The fan heater of a 60 °C drying cabinet needs an airtight back to sit on, wired on the bench before it goes in.

Datum: the fan's axis, centred in a frame opening 270 wide, 480.5 high and 20 mm deep. Points are (across, up) in mm.
- Posts: M3 threads in their inner faces, 10 mm from the frame's rear, at 59.25 and 179.25 up, 60.75 and 180.75 down.
- Inside, for M4: fan (±41.25, ±41.25); heater (±28, -112), (0, 106); false wall (±107, 0 and ±211.2) on 50 mm spacers, its back 39.5 mm ahead of the frame's rear.
- Outside: 80 °C cut-out (±15, 85), behind the heater ring; cover (±107, ±150).
- Three cores leave through a 12 mm grommet.
- 52 litres of air warm by 38 K in half an hour; 300 Pa would push the door open.
- Load 25 N. Earthed. No welding.
- 600 a year.

One folded pan can close the opening and carry everything, so the heating unit is built and wired on the bench. It is 1.5 mm aluminium 5052, laser cut, folded on four sides and powder coated black. The metal also passes heat to the cut-out on its back.

The pan is 269.5 x 479 mm, which leaves 0.25 mm at each post. The 50 mm spacers put its inner face 10.5 mm behind the frame. With the 20 mm frame and the sheet, the sides become 32 mm deep. Eight screws through them hold the pan to the posts, at (25 + 7)/8 = 4 N each with its own weight.

The folded corners keep 0.5 mm seams. Silicone closes these and the rim, so nothing is welded.

Holes of 4 mm take clinched studs and 7.1 mm holes take standoffs, so each piece is fixed from one side.

A 4 mm breather lets the air swell: 52 x 38/295 = 6.7 litres in half an hour is only 0.3 m/s through the hole, so hardly any pressure builds up against the door.

The model, in OpenSCAD:

```openscad
// Housing. Black pan that closes the chamber behind the false wall; it carries fan, heater and cut-out, and is wired on the bench.
// Drawn lying on its back: x runs across, y up, and z forward from the pan's outer face, 12 mm behind the frame's rear.

$fn = 96;

WIDTH = 310;
DEPTH = 370;
HEIGHT = 630;
BASE_TOP = 108;
TUBE = 20;
SILL_TOP = BASE_TOP + TUBE;
CLEAR_W = WIDTH - 2 * TUBE;
CLEAR_H = HEIGHT - TUBE - SILL_TOP;
MID_Z = SILL_TOP + CLEAR_H / 2;
SHEET = 1.5;
BEND_R = 1.5;
SEAM = 0.5;
BEND = SHEET + BEND_R;
FLOOR_TOP = SILL_TOP + SHEET;
CHAMBER_H = HEIGHT - TUBE - FLOOR_TOP;
M3_LOOSE = 4;
STUD_D = 4;
STANDOFF_D = 7.1;
SLOT_PITCH = 17.6;
LOOM_HOLE = 12;
REAR_Y = 329;
REAR_Z = FLOOR_TOP + CHAMBER_H / 2;
HOUSING_SCREW_PITCH = 120;
WALL_SCREW_X = 107;
WALL_SCREW_PITCH = 12 * SLOT_PITCH;  // height between the false wall's rows of screws
SPACER_L = 50;
HOUSING_W = CLEAR_W - 0.5;
HOUSING_H = CHAMBER_H - 1.5;
HOUSING_Y = REAR_Y + 2 * SHEET + SPACER_L;
HOUSING_D = HOUSING_Y - DEPTH + TUBE;
GROMMET_AT = [0, -190];
BREATHER_AT = [90, -190];
BREATHER = 4;  // the breather keeps the chamber within 30 Pa of the room
COVER_SCREW_PITCH = 300;
FAN_HOLES = 82.5;
HEATER_R = 85;
HEATER_STUDS = [[-28, -112], [28, -112], [0, 106]];
CUTOUT_AT = [0, HEATER_R];  // on the housing's back, behind the heater
CUTOUT_HOLES = 30;
HOUSING_EARTH = [60, -HOUSING_H / 2, 20];
SIDES = [-1, 1];
EPS = 0.01;

function grid(w, h) = [for (sy = SIDES, sx = SIDES) [sx * w / 2, sy * h / 2]];

HOUSING_HOLES = [for (n = [0:3]) (n - 1.5) * HOUSING_SCREW_PITCH];
SPACERS = [for (n = [-1:1], s = SIDES) [s * WALL_SCREW_X, n * WALL_SCREW_PITCH]];
COVER_SCREWS = grid(2 * WALL_SCREW_X, COVER_SCREW_PITCH);
FAN_SCREWS = grid(FAN_HOLES, FAN_HOLES);
CUTOUT_STUDS = [for (s = SIDES) [CUTOUT_AT[0] + s * CUTOUT_HOLES / 2, CUTOUT_AT[1]]];

function arc(r, from, to, steps = 24) =
    [for (i = [0:steps]) let (a = from + (to - from) * i / steps) r * [cos(a), sin(a)]];

// Quarter bend about the origin; its ends run EPS into the floor and the leg.
module bend_profile() {
    polygon(concat(
        [[-EPS, -BEND]],
        arc(BEND, -90, 0),
        [[BEND, EPS], [BEND_R, EPS]],
        arc(BEND_R, 0, -90),
        [[-EPS, -BEND_R]]
    ));
}

// A 90 degree fold whose outer face stands at x = out; the leg may be wider than the bend.
module flange(out, width, height, leg) {
    translate([out - BEND, 0, BEND])
        rotate([90, 0, 0])
            linear_extrude(height = width, center = true)
                bend_profile();
    translate([out - SHEET, -leg / 2, BEND])
        cube([SHEET, leg, height - BEND]);
}

module pan(width, height, depth) {
    face_w = width - 2 * BEND;
    face_h = height - 2 * BEND;
    translate([-face_w / 2, -face_h / 2, 0])
        cube([face_w, face_h, SHEET]);
    for (a = [0, 180])
        rotate([0, 0, a])
            flange(width / 2, face_h, depth, height);
    for (a = [90, 270])
        rotate([0, 0, a])
            flange(height / 2, face_w, depth, width - 2 * (SHEET + SEAM));
}

module floor_holes(places, d) {
    for (p = places)
        translate([p[0], p[1], -EPS])
            cylinder(d = d, h = SHEET + 2 * EPS);
}

difference() {
    pan(HOUSING_W, HOUSING_H, HOUSING_D);

    floor_holes(concat(SPACERS, HEATER_STUDS, CUTOUT_STUDS), STUD_D);
    floor_holes(concat(FAN_SCREWS, COVER_SCREWS), STANDOFF_D);
    floor_holes([GROMMET_AT], LOOM_HOLE);
    floor_holes([BREATHER_AT], BREATHER);

    for (y = HOUSING_HOLES)
        translate([0, y + MID_Z - REAR_Z, HOUSING_D - TUBE / 2])
            rotate([0, 90, 0])
                cylinder(d = M3_LOOSE, h = WIDTH, center = true);

    translate(HOUSING_EARTH + [0, -EPS, 0])
        rotate([-90, 0, 0])
            cylinder(d = STUD_D, h = SHEET + 2 * EPS);
}
```
